Closing the right side of a small toy gearbox, this piece also carries a crank, a limb and one end of a panel's pivot. In mm, x runs from the middle plane, y aft from mid-length and z from the underside. Four posts, 4 across, end at x 2.3, y ±13.3, z 4.5 and 35; screws of 2 x 6 with 3.8 heads enter from the right. A 5.85 crank hub turns at y −3.2, z 11, its tip at x 11.5, pressed on a 2.4 axle whose hexagon end, 2 across flats, comes through the wall. A limb's 4.7 slot slides at y −3.2, z 28.5, x 17.7 to 23. The limb is a hook; a knob's 2.35 stem, with barbs 3 across, keeps it on its pin by catching at x 16.5. A 3.3 pivot pin at y 0, z 36.3 ends at x 7.8; friction must hold its 8.6 wide stalk. A toe under the stalk, 7.6 wide and 2.4 thick, reaches 6.5 from the pivot and must be stopped 12° aft of straight down, before the panel's tray meets the hooks. The 6 x 12 motor rises 16° aft from x 0, y 4.4, z 24.6, with leads at its tail. Pegs of 3 enter at x 14.6: in front at z 22, below at y 8. Crank torque peaks at 12 N·mm. Yearly need: 100,000.

The short screws settle the inside. A 6 mm screw cannot reach from the outer face to the posts, so four 6.8 mm sleeves run inward and seat the heads at x 3.2. Each sleeve laps its post by 2 mm, with a 4.1 mm bore on a 4 mm post, which lines up the case before the screws go in.

I mould it in ABS, with a 1.4 mm wall and the sleeves cored from outside. The pivot sleeve ends 4.2 mm from the middle plane. The stalk's half width is 4.3 mm, so tightening the screws springs the wall by 0.1 mm and makes the friction. Three crush ribs also grip the pin.

A 6 mm cup carries the crank hub, and a hollow 4.3 mm pin guides the limb. A spine keeps the motor down, and a half bulkhead stands behind its tail with an opening for the leads. A shallow outline outside shows how to set the crank.

The model, in CadQuery:

```python
"""Gearbox cover, drawn with Z across the gearbox (the brief's x), X aft (its y) and Y up (its z)."""

from math import cos, radians, sin, tan
import cadquery as cq

DRAFT = 0.7
WALL, RIM, RIB = 1.4, 1.2, 1.0
EDGE_R, LEAD = 0.4, 0.3  # broken edges and lead-in chamfers
END_PLAY, SLIP, SEAT_L = 0.2, 0.05, 2.8  # end play, a seat's clearance, and the undrafted length of a seat
RUN = 0.15  # play of a wheel or hub in its bearing
GRIP = 0.04
CRUSH, CRUSH_RIB_D = 0.1, 0.5  # interference at the narrow ribs and flats that a push fit crushes
BARB = 0.3
BARB_RAMP = 0.8
CASE_L, CASE_H, CASE_R = 37, 39.5, 2
WALL_X, RIM_X = 15.2, 11.8
INNER_X = WALL_X - WALL
RIVET_R, RIVET_H = 0.8, 0.55
RIVET_LOW, RIVET_STEP_Y, RIVET_STEP_Z, RIVET_ROWS = 1.7, 6.75, 7.2, 6
PEG_D, PEG_X, PEG_Z, BASE_PEG_Y = 3, 14.6, 22, 8
PEG_DEPTH = 5
PEG_CATCH = 3  # how deep in its socket a peg is caught
POST_Y, POST_LOW, POST_HIGH, POST_D = 13.3, 4.5, 35, 4
POSTS = [(-POST_Y, POST_LOW), (POST_Y, POST_LOW), (-POST_Y, POST_HIGH), (POST_Y, POST_HIGH)]
SEAM_X, SLEEVE_D, SLEEVE_BORE = 0.3, 6.8, 4.6
SLEEVE_LAP, SLEEVE_FLOOR = 2, 0.9
SCREW_SEAT_X = SEAM_X + SLEEVE_LAP + SLEEVE_FLOOR
SCREW_HOLE = 2.3
AXLE_Y, AXLE_Z, GUIDE_RISE, THROW = -3.2, 11, 17.5, 6
GUIDE_Z = AXLE_Z + GUIDE_RISE
AXLE_D = 2.4
AXLE_WAY = AXLE_D + 2 * RUN
CUP_D = 6
CUP_X = 11.3
MARK_DEPTH, MARK_GAP = 0.4, 0.6
PIN_D, PIN_BORE, PIN_END_X = 4.3, 2.4, 23.3
RING_D = 9.2
RING_BORE = 7
COLLAR_X = 17.5
RING_FLOOR_X, PIN_ROOT_R = 16.7, 0.7
DISC_D = 15.6
LOBE_D = 7.8
LOBE_BLEND = 1.5
STEM_CATCH = 6.8
CATCH_X, CATCH_BORE = PIN_END_X - STEM_CATCH, PIN_BORE + 2 * BARB + END_PLAY
MODULE = 0.5
CROWN_PINION, SECOND_TEETH = 9, 35
CENTRES, UPPER_ANGLE = MODULE * (CROWN_PINION + SECOND_TEETH) / 2, 112
UPPER_Y, UPPER_Z = AXLE_Y + CENTRES * cos(radians(UPPER_ANGLE)), AXLE_Z + CENTRES * sin(radians(UPPER_ANGLE))
MOTOR_D, MOTOR_L, MOTOR_FRONT, MOTOR_ANGLE = 6, 12, 12.2, 16
BULKHEAD = MOTOR_FRONT + MOTOR_L - RIB
CRADLE_HALF = MOTOR_D / 2 + RIB
BULKHEAD_LOW = -3.5
TAIL_OPENING = 4.8
PIVOT_Z, PIVOT_D, PIVOT_END, PIVOT_SLEEVE_D = 36.3, 3.3, 7.8, 6
TILT, TILT_RANGE = 4, [-31, 8]  # at 8 the running hooks clear the tray by 1.2
TOE_L = 6.5
TOE_T = 2.4
STOP_T = 1.8
STOP_X = 1
PIVOT_RIBS, PIVOT_GRIP_L = 3, 1.8  # crush ribs in each sleeve, and how much of the pivot pin they grip
COVER_SQUEEZE = 0.1
STALK_W = 8.6
STALK_T = 6
SLOPE = tan(radians(DRAFT))


def rod(d, start, end):
    """A plain pin or hole along Z."""
    return cq.Workplane("XY", origin=(0, 0, min(start, end))).circle(d / 2).extrude(abs(end - start))


def cone(d_start, d_end, start, end):
    """A cone along Z."""
    low, high = (d_start, d_end) if end > start else (d_end, d_start)
    return cq.Workplane(obj=cq.Solid.makeCone(low / 2, high / 2, abs(end - start), cq.Vector(0, 0, min(start, end))))


def boss(d, root, tip):
    """A drafted boss or cored hole along Z, d across at its tip."""
    return cone(d + 2 * SLOPE * abs(tip - root), d, root, tip)


def round_boss(d, root, tip, radius=EDGE_R):
    """A drafted boss along Z whose tip has a rounded edge."""
    return boss(d, root, tip).faces(">Z" if tip > root else "<Z").edges().fillet(radius)


def lead_in(d, mouth, way, size=LEAD):
    """The chamfer of a hole that runs from its mouth along way."""
    return cone(d + 2 * size, d - 2 * size, mouth, mouth + 2 * size * way)


def limb_pin(root):
    """A drafted pin for a hook to run on, with a chamfered tip."""
    return boss(PIN_D, root, PIN_END_X - END_PLAY).union(
        cone(PIN_D, PIN_D - 2 * END_PLAY, PIN_END_X - END_PLAY, PIN_END_X))


def knob_seat(back):
    """The bore of such a pin: a knob's barbs pass its throat and catch behind the step."""
    return (
        boss(PIN_BORE, PIN_END_X, CATCH_X + SEAT_L)
        .union(rod(PIN_BORE, CATCH_X, CATCH_X + SEAT_L))
        .union(boss(CATCH_BORE, back, CATCH_X))
        .union(lead_in(PIN_BORE, PIN_END_X, -1))
    )


def blade(place, x0, x1, y0, y1, root, tip):
    """A drafted rib along Z that is a rectangle between these bounds at its tip."""
    growth = 2 * SLOPE * abs(tip - root)
    return (
        cq.Workplane(cq.Plane(place)).workplane(offset=root)
        .moveTo((x0 + x1) / 2, (y0 + y1) / 2)
        .rect(abs(x1 - x0) + growth, abs(y1 - y0) + growth)
        .extrude(tip - root, taper=DRAFT)
    )


def u_section(plane, width, reach):
    """A U whose round end is centred on the origin and whose legs run reach along -X."""
    return (
        cq.Workplane(plane)
        .moveTo(-reach, -width / 2)
        .lineTo(0, -width / 2)
        .threePointArc((width / 2, 0), (0, width / 2))
        .lineTo(-reach, width / 2)
        .close()
    )


def peg_catch():
    """A ramped ridge on the outer side of a peg's socket that runs along Z."""
    crest, foot = PEG_D / 2 - BARB, PEG_D / 2
    corners = [(foot, RIB - BARB_RAMP), (crest, RIB), (crest, PEG_CATCH), (foot, PEG_CATCH + BARB)]
    return cq.Workplane("XZ").polyline(corners).close().extrude(PEG_D / 2, both=True)


def crank_outline(gap=0):
    """The crank disc with its lobe on +X."""
    return (
        cq.Sketch()
        .circle(DISC_D / 2 + gap)
        .push([(THROW, 0)])
        .circle(LOBE_D / 2 + gap)
        .reset()
        .clean()
        .vertices(">Y or <Y")
        .fillet(LOBE_BLEND)
    )


PEG_SOCKETS = [cq.Plane((way * CASE_L / 2, PEG_Z, PEG_X), (0, 0, 1), (-way, 0, 0)) for way in (-1, 1)] + [cq.Plane((BASE_PEG_Y, 0, PEG_X), (0, 0, 1), (0, 1, 0))]
RIVETS = [((i - (RIVET_ROWS - 1) / 2) * RIVET_STEP_Y, RIVET_LOW + j * RIVET_STEP_Z) for i in range(RIVET_ROWS) for j in range(RIVET_ROWS)
          if {i, j} & {0, RIVET_ROWS - 1} and j != 3 and (i, j) != (2, 0)]
CRADLE = cq.Location((UPPER_Y, UPPER_Z, 0), (0, 0, 1), MOTOR_ANGLE)
MOTOR_AXIS = CRADLE * cq.Location((0, 0, 0), (0, 1, 0), 90)


def case_block(top, inset=0):
    """The case's outline, drafted from the rim up to top."""
    outline = cq.Sketch().rect(CASE_L - 2 * inset, CASE_H - 2 * inset).vertices().fillet(CASE_R - inset)
    return cq.Workplane("XY", origin=(0, CASE_H / 2, RIM_X)).placeSketch(outline).extrude(top - RIM_X, taper=DRAFT)


def side_wall(squeeze):
    """A rimmed wall with peg sockets, rivets, guide pin, pivot sleeve and axle bearing."""
    wall = case_block(WALL_X).faces(">Z").edges().fillet(EDGE_R)
    wall = wall.cut(case_block(INNER_X, RIM).faces(">Z").edges().fillet(EDGE_R))

    # Sockets for the pegs in front and below, and a spare one aft
    for socket in PEG_SOCKETS:
        wall = wall.union(u_section(socket, PEG_D + 2 * RIB, PEG_X - RIM_X).extrude(PEG_DEPTH + RIB))
    wall = wall.intersect(case_block(COLLAR_X))
    for socket in PEG_SOCKETS:
        wall = (
            wall.cut(u_section(socket, PEG_D - GRIP, PEG_X - RIM_X).extrude(PEG_DEPTH))
            .union(peg_catch().val().moved(socket.location))
            .cut(lead_in(PEG_D - GRIP, 0, 1, END_PLAY).val().moved(socket.location))
        )

    rivet = cq.Workplane("XY").sphere(RIVET_R).rotate((0, 0, 0), (0, 0, 1), 20).val()
    wall = wall.union(
        cq.Workplane("XY", origin=(0, 0, WALL_X + RIVET_H - RIVET_R))
        .pushPoints(RIVETS)
        .eachpoint(lambda loc: rivet.moved(loc), True)
    )

    # Hollow guide pin in a ring that the hook slides on. The pin's root is blended, and its bore widens only under the ring's floor
    guide = (
        round_boss(RING_D, WALL_X, COLLAR_X, LEAD)
        .cut(boss(RING_BORE, COLLAR_X, RING_FLOOR_X))
        .union(limb_pin(RING_FLOOR_X))
    )
    guide = (
        guide.edges("%CIRCLE")
        .filter(lambda e: abs(e.Center().z - RING_FLOOR_X) < SLIP)
        .sort(lambda e: e.radius())[0]
        .fillet(PIN_ROOT_R)
    )
    at_guide = (AXLE_Y, GUIDE_Z, 0)
    wall = (
        wall.union(guide.translate(at_guide))
        .union(boss(PIN_D + RIB, INNER_X, INNER_X - RIB).translate(at_guide))
        .cut(knob_seat(INNER_X - RIB).translate(at_guide))
    )

    # Recess that marks how to set the crank, and the cup in which the crank's hub runs
    wall = wall.union(
        cq.Workplane("XY", origin=(AXLE_Y, AXLE_Z, INNER_X - MARK_DEPTH))
        .placeSketch(crank_outline(MARK_GAP + RIB))
        .extrude(MARK_DEPTH)
    )
    wall = wall.cut(
        cq.Workplane("XY", origin=(AXLE_Y, AXLE_Z, WALL_X - MARK_DEPTH))
        .placeSketch(crank_outline(MARK_GAP))
        .extrude(MARK_DEPTH)
    )
    at_axle = (AXLE_Y, AXLE_Z, 0)
    wall = (
        wall.union(boss(CUP_D + 2 * RIM, INNER_X, CUP_X - RIM).translate(at_axle))
        .cut(boss(CUP_D, WALL_X, CUP_X).translate(at_axle))
        .cut(rod(AXLE_WAY, CUP_X - RIM, CUP_X).translate(at_axle))
        .cut(lead_in(AXLE_WAY, CUP_X - RIM, 1).translate(at_axle))
    )

    # Rib under the pivot sleeve: it stops the stalk's toe before the tray reaches the hooks
    mouth = STALK_W / 2 - squeeze
    stop = cq.Location((0, PIVOT_Z, 0), (0, 0, 1), TILT + TILT_RANGE[1]) * cq.Location((TOE_T / 2 + SLIP, 0, 0))
    wall = wall.union(blade(stop, 0, STOP_T, -TOE_L, -STALK_T / 2 - LEAD, INNER_X, STOP_X))
    wall = wall.union(blade(stop, LEAD / 2, STOP_T - LEAD / 2, -TOE_L / 2 - RIB, -PIVOT_D / 2, INNER_X, mouth + EDGE_R))

    # Sleeve for a pivot pin of the panel support. Its ribs grip the pin, and the walls spring out between their screws and press both sleeves on the stalk
    at_pivot = (0, PIVOT_Z, 0)
    grip_start = PIVOT_END - PIVOT_GRIP_L
    ribs = (
        cq.Workplane("XY", origin=(0, PIVOT_Z, grip_start))
        .polarArray((PIVOT_D - CRUSH + CRUSH_RIB_D) / 2, 90, 360, PIVOT_RIBS)
        .circle(CRUSH_RIB_D / 2)
        .extrude(INNER_X - grip_start)
    )
    return (
        wall.union(round_boss(PIVOT_SLEEVE_D, INNER_X, mouth, LEAD).translate(at_pivot))
        .cut(boss(PIVOT_D + RUN - 2 * SLOPE * (INNER_X - PIVOT_END), mouth, INNER_X).translate(at_pivot))
        .union(ribs)
        .cut(lead_in(PIVOT_D + RUN, mouth, 1).translate(at_pivot))
    )


def motor_bore(d, start, end):
    """A cylinder on the motor's axis."""
    return cq.Workplane(cq.Plane(MOTOR_AXIS)).workplane(offset=start).circle(d / 2).extrude(end - start)


def make_gearbox_cover():
    cover = side_wall(COVER_SQUEEZE)

    # A spine holds the motor down. The other half of the bulkhead stands behind its tail, with an opening for the leads
    tail = MOTOR_FRONT + MOTOR_L + RUN
    cover = (
        cover.union(blade(CRADLE, MOTOR_FRONT + RIB, tail + RIB / 2, -RIB / 2, RIB / 2, INNER_X, (MOTOR_D + SLIP) / 2))
        .union(blade(CRADLE, tail, tail + RIB, BULKHEAD_LOW, CRADLE_HALF + RIB, INNER_X, SEAM_X))
        .cut(motor_bore(TAIL_OPENING, BULKHEAD, tail + 2 * RIB))
    )

    # Screw sleeves
    sleeve = round_boss(SLEEVE_D, INNER_X, SEAM_X)
    bore = (
        boss(SLEEVE_BORE, WALL_X, SCREW_SEAT_X)
        .union(lead_in(SLEEVE_BORE + 2 * SLOPE * (WALL_X - SCREW_SEAT_X), WALL_X, -1, END_PLAY))
        .union(rod(SCREW_HOLE, SEAM_X, SCREW_SEAT_X))
        .union(rod(POST_D + 2 * SLIP, SEAM_X, SEAM_X + SLEEVE_LAP))
        .union(lead_in(POST_D + 2 * SLIP, SEAM_X, 1))
    )
    for y, z in POSTS:
        cover = cover.union(sleeve.translate((y, z, 0))).cut(bore.translate((y, z, 0)))
    return cover


result = make_gearbox_cover()
```
